Falling dirt, rain and dropped tools must be kept off the plugs and cables behind a crawler's rear cross member. The datum is the floor, the centreline and the member's rear face, with y astern. The face has M5 threads at height 353 and x 0, ±162 and ±324 mm. From x 408 to 470 on each side it reaches down to height 265 or lower. Two motors, sealed by themselves, lie crosswise on an axis at y 210 and height 177. They reach from x 121 to 472 on each side, and their tops are 97 to 100 mm above the axis, or 88 at the inner ends. A service panel, 136 mm high about height 182, stands between them at y 242 and must stay open to the rear. The cover may reach 470 mm to each side, y 320 and height 375. It carries no load but its own weight and a leaning hand, and 60 are needed a year.

A cover of this size, 60 times a year, suits one sheet without tools: 2 mm S235, laser-cut and bent six times.

The top is flat at height 338, about 60 mm above the motors. At x 349 the sides slope down at 52 degrees to flat wings at height 270, which reach out to 463. The wings would cut into the motors' tops at 274 to 277, so the wing and the foot of the slope are cut away from y 122 astern.

At the front a flange rises to 365, with five 5.5 mm holes for the M5 screws. Held only there, the sheet would droop at the rear; the wings butt on the member 83 mm below the screws and prop it. A lip 40 mm deep stiffens the rear edge at y 284 and ends well above the service panel. The top has no holes: nothing is fastened to it, and even four of 6 mm would let rain and dirt through to the plugs and cables.

The model, in FreeCAD:

```python
"""Hood. Heights are from the floor, but y runs astern from the chassis's middle: the cross member's rear face is at y = 502."""

import math
import FreeCAD as App
import Part
from FreeCAD import Vector

SIDES = (-1, 1)
AXLE_Y = 712
FACE_Y = 502
UPPER_ROW = [(162 * k, 353) for k in range(-2, 3)]  # M5
SHEET, SHEET_R = 2, 2
HOOD_TOP, HOOD_X, HOOD_ANGLE, HOOD_BEVEL_X, HOOD_WING_X, HOOD_TRIM_X = 338, 349, 52, 402, 463, 396
HOOD_END_Y, HOOD_WING_Y, HOOD_CORNER, HOOD_FLANGE_TOP = 786, 624, 8, 365
HOOD_LIP = 40
HOOD_WING_Z = HOOD_TOP - (HOOD_BEVEL_X - HOOD_X) * math.tan(math.radians(HOOD_ANGLE))
SCREW_PLAY = {3: 3.4, 4: 4.5, 5: 5.5, 6: 6.6, 8: 9, 10: 11, 12: 13.5, 20: 22}  # ISO 273 clearance holes

XZ = App.Placement(Vector(0, 0, 0), App.Rotation(Vector(1, 0, 0), 90))  # its normal is -y
YZ = App.Placement(Vector(0, 0, 0), App.Rotation(Vector(1, 1, 1), 120))


def mirrored(half):
    """An outline that is symmetric about its upright axis, from its right half."""
    return [*half, *((-x, *rest) for x, *rest in reversed(half))]


def outline(points):
    """A face in XY through corners (u, v), or (u, v, radius) where they are rounded."""
    corners = [Vector(p[0], p[1], 0) for p in points]
    stops = []
    for p, before, corner, after in zip(points, corners[-1:] + corners[:-1], corners, corners[1:] + corners[:1]):
        if len(p) == 2:
            stops.append((corner,))
            continue
        radius = p[2]
        a, b = (before - corner).normalize(), (after - corner).normalize()
        half = a.getAngle(b) / 2
        setback = radius / math.tan(half)
        middle = corner + (a + b).normalize() * (radius / math.sin(half) - radius)
        stops.append((corner + a * setback, middle, corner + b * setback))
    edges = []
    for stop, following in zip(stops, stops[1:] + stops[:1]):
        if len(stop) == 3:
            edges.append(Part.Arc(*stop).toShape())
        edges.append(Part.LineSegment(stop[-1], following[0]).toShape())
    return Part.Face(Part.Wire(edges))


def folded(line, t, r):
    """The section of bent sheet: line is one face, and the metal lies t to its left."""
    points = [Vector(u, v, 0) for u, v in line]
    ways = [(b - a).normalize() for a, b in zip(points, points[1:])]
    near, far = [], []
    for p, a, b in zip(points, ways[:1] + ways, ways + ways[-1:]):
        q = p + Vector(-a.y - b.y, a.x + b.x, 0) * (t / (1 + a.dot(b)))
        turn = a.cross(b).z
        radii = [(), ()] if abs(turn) < 1e-6 else [(r + t,), (r,)] if turn > 0 else [(r,), (r + t,)]
        near.append((p.x, p.y, *radii[0]))
        far.append((q.x, q.y, *radii[1]))
    return outline(near + far[::-1])


def extruded(face, place, start, end):
    """A face in XY, extruded from height start to end and then put in place."""
    solid = face.translated(Vector(0, 0, start)).extrude(Vector(0, 0, end - start))
    return solid.transformed(place.toMatrix())


front, back, flat, wing = FACE_Y + SHEET + SHEET_R, HOOD_END_Y - SHEET - SHEET_R, HOOD_X - 4, HOOD_WING_X - HOOD_BEVEL_X - 6
line = mirrored([(HOOD_WING_X, HOOD_WING_Z), (HOOD_BEVEL_X, HOOD_WING_Z), (HOOD_X, HOOD_TOP)])
trim = (HOOD_TRIM_X - HOOD_X) / math.cos(math.radians(HOOD_ANGLE))

hood = extruded(folded(line, SHEET, SHEET_R), XZ, -back, -front)

# over the motor
corners = [(trim, AXLE_Y - 30), (trim, HOOD_WING_Y + 14), (trim + 6, HOOD_WING_Y), (trim + 80, HOOD_WING_Y), (trim + 80, HOOD_END_Y), (trim, HOOD_END_Y), (trim, AXLE_Y + 30)]
for s in SIDES:
    bevel = App.Placement(Vector(s * HOOD_X, 0, HOOD_TOP), App.Rotation(Vector(0, 1, 0), s * HOOD_ANGLE))
    points = [Vector(s * u, v, 0) for u, v in corners]
    arc = Part.Arc(points[-1], Vector(s * (trim - 5), AXLE_Y, 0), points[0]).toShape()
    relief = Part.Face(Part.Wire(Part.makePolygon(points).Edges + [arc]))
    hood = hood.cut(extruded(relief, bevel, -70, 70))
hood = hood.removeSplitter()

wing_corners = [
    e for e in hood.Edges
    if e.BoundBox.ZLength > SHEET / 2 and abs(e.CenterOfMass.x) > HOOD_WING_X - 1 and e.CenterOfMass.y > front + 1
]
hood = hood.makeFillet(HOOD_CORNER, wing_corners)

front_flange = folded([(FACE_Y, HOOD_FLANGE_TOP), (FACE_Y, HOOD_TOP - SHEET), (front + 10, HOOD_TOP - SHEET)], SHEET, SHEET_R)
rear_lip = folded([(HOOD_END_Y, HOOD_TOP - HOOD_LIP), (HOOD_END_Y, HOOD_TOP), (back - 10, HOOD_TOP)], SHEET, SHEET_R)
added = [extruded(section, YZ, -flat, flat) for section in (front_flange, rear_lip)]
for s in SIDES:  # the wings butt on the cross member and prop the hood
    x = s * (HOOD_WING_X - wing / 2) - wing / 2
    added.append(Part.makeBox(wing, front - FACE_Y, SHEET, Vector(x, FACE_Y, HOOD_WING_Z - SHEET)))
hood = hood.multiFuse(added).removeSplitter()

for x, z in UPPER_ROW:
    hood = hood.cut(Part.makeCylinder(SCREW_PLAY[5] / 2, SHEET, Vector(x, FACE_Y, z), Vector(0, 1, 0)))

result = hood
Part.show(result)
```
